- Carries both brush drives of a scrubbing robot, and rises and falls with them.
- Datum: midway between the brush axes; x rearward, y right.
- Gearmotors on top at y ±129: 44 mm spigots, four M6 screws from below on a 68 mm circle, at 45° to x and y. Peak torque 20 N m each. The brushes below are 255 mm across.
- Lift bracket on top: M6 at x ±23, y ±32.
- Brush housings below: three M4 each, on 200 mm circles about the brush axes, one of them straight behind the axis.
- Release pins: 14 mm bushes at (52, -225) and (-30, 225).
- Splash guards on top: M6 knobs at (-30, -246), (74, -246), (6, 246), (74, 246); 8 mm pins at (34, ±248).
- Water elbows: M10 x 1 at (-72, ±129).
- The deck's weight presses the brushes; this part should give about 50 N of it.
- Constant spray with detergent. 300 a year.

Here weight is wanted, so a plain thick plate beats a folded light one. It is S235, 6.35 mm thick. With about 103,000 mm² of area it weighs 5.1 kg, which gives the 50 N.

The same gauge gives the M6 threads a full diameter of depth. Lift bracket, knobs, housings and water elbows all screw straight into the plate, and no loose nuts sit in the spray.

The outline follows what it carries. Two discs of 125.5 mm radius lie over the brushes, just inside their rims. A 170 mm wide waist joins them under the lift bracket. A strip 136 mm wide and 514 long runs out to both sides for the splash guards.

The laser cuts outline and holes from one sheet. Seats for bushes and pins are then reamed, and threads are tapped in a jig. The 44.4 mm bores leave the gearmotors' spigots 0.2 mm all round. Powder coat protects the plate, with seats and threads masked.

CAD program (build123d, mm):

```python
"""Deck plate. The brief's datum, midway between the brush axes, is at x = 300, y = 0; the plate's underside is at z = 80."""

from math import cos, radians, sin
from build123d import *

SIDES = (-1, 1)  # left, right
CUT = Mode.SUBTRACT
HEAVY = 6.35
BUSH_D = 14
BRUSH_X = 300
BRUSH_Y = 129
BRUSH_R = 127.5
DECK_Z = 80
SHROUD_PCD = 200
GEARBOX_PCD = 68
PLUNGER_SPOTS = [(352, -225), (270, 225)]
NOZZLE_X, TOWER_BOLTS = 228, (46, 64)
SKIRT_Y = 266
SKIRT_KNOBS = [(270, -246), (374, -246), (306, 246), (374, 246)]
SKIRT_PIN = (334, 248)
SKIRT_PIN_D = 8


def polar(r, angle):
    return r * cos(radians(angle)), r * sin(radians(angle))


def corners(w, h):
    return [(a * w / 2, b * h / 2) for a in SIDES for b in SIDES]


def boss(d, span, places=(Location(),), mode=Mode.ADD):
    """Cylinders between two heights of each place, or of each point (x, y)."""
    places = [p if isinstance(p, Location) else Pos(*p) for p in places]
    add([p * Pos(0, 0, min(span)) * Solid.make_cylinder(d / 2, abs(span[1] - span[0])) for p in places], mode=mode)


def bore(d, span, places=(Location(),)):
    boss(d, span, places, CUT)


def up(x, y, z):
    return Pos(x, y, z)


def pair(points):
    """Points (x, y) on the right, and their twins on the left."""
    return [(x, s * y) for s in SIDES for x, y in points]


def ring(pcd, count, start=0):
    return [polar(pcd / 2, start + 360 * k / count) for k in range(count)]


def on(places, points, z=0):
    return [place * Pos(*point, z) for place in places for point in points]


def flipped(places, z=0):
    return [place * Pos(0, 0, z) * Rot(180, 0, 0) for place in places]


DECK_FACE = DECK_Z + HEAVY
BRUSHES = [up(BRUSH_X, s * BRUSH_Y, 0) * Rot(0, 0, 90 - 90 * s) for s in SIDES]
GEARBOX_FIX = flipped(on(BRUSHES, ring(GEARBOX_PCD, 4, 45), DECK_Z))
SHROUDS = [up(BRUSH_X, s * BRUSH_Y, 0) for s in SIDES]
SHROUD_HOLES = ring(SHROUD_PCD, 3, 0)
SHROUD_FIX = flipped(on(SHROUDS, SHROUD_HOLES, DECK_Z))
PLUNGERS = [up(x, y, 0) for x, y in PLUNGER_SPOTS]
NOZZLES = [up(NOZZLE_X, s * BRUSH_Y, DECK_FACE) for s in SIDES]
TOWER_FIX = [up(BRUSH_X + x, y, DECK_FACE) for x, y in corners(*TOWER_BOLTS)]
SKIRT_KNOB_FIX, SKIRT_PINS = ([up(x, y, DECK_FACE) for x, y in spots] for spots in (SKIRT_KNOBS, pair([SKIRT_PIN])))


def deck_taps():
    return {4: flipped(SHROUD_FIX, -HEAVY), 6: TOWER_FIX + SKIRT_KNOB_FIX, 10: NOZZLES}


with BuildPart() as p:
    with BuildSketch(Plane.XY.offset(DECK_Z)):
        with Locations(*pair([(BRUSH_X, BRUSH_Y)])):
            Circle(BRUSH_R - 2)
        with Locations((BRUSH_X + 4, 0)):
            Rectangle(170, 2 * BRUSH_Y)
        with Locations((318, 0)):
            RectangleRounded(136, 2 * (SKIRT_Y - 9), 6)
    extrude(amount=HEAVY)
    through = (DECK_Z - 1, DECK_FACE + 1)
    bore(44.4, through, BRUSHES)
    bore(BUSH_D, through, PLUNGERS)
    bore(SKIRT_PIN_D, (-HEAVY - 1, 1), SKIRT_PINS)
    bore(6.6, (-HEAVY - 1, 1), GEARBOX_FIX)
    for thread, places in deck_taps().items():
        bore(thread, (-HEAVY - 1, 1), places)

result = p.part
```
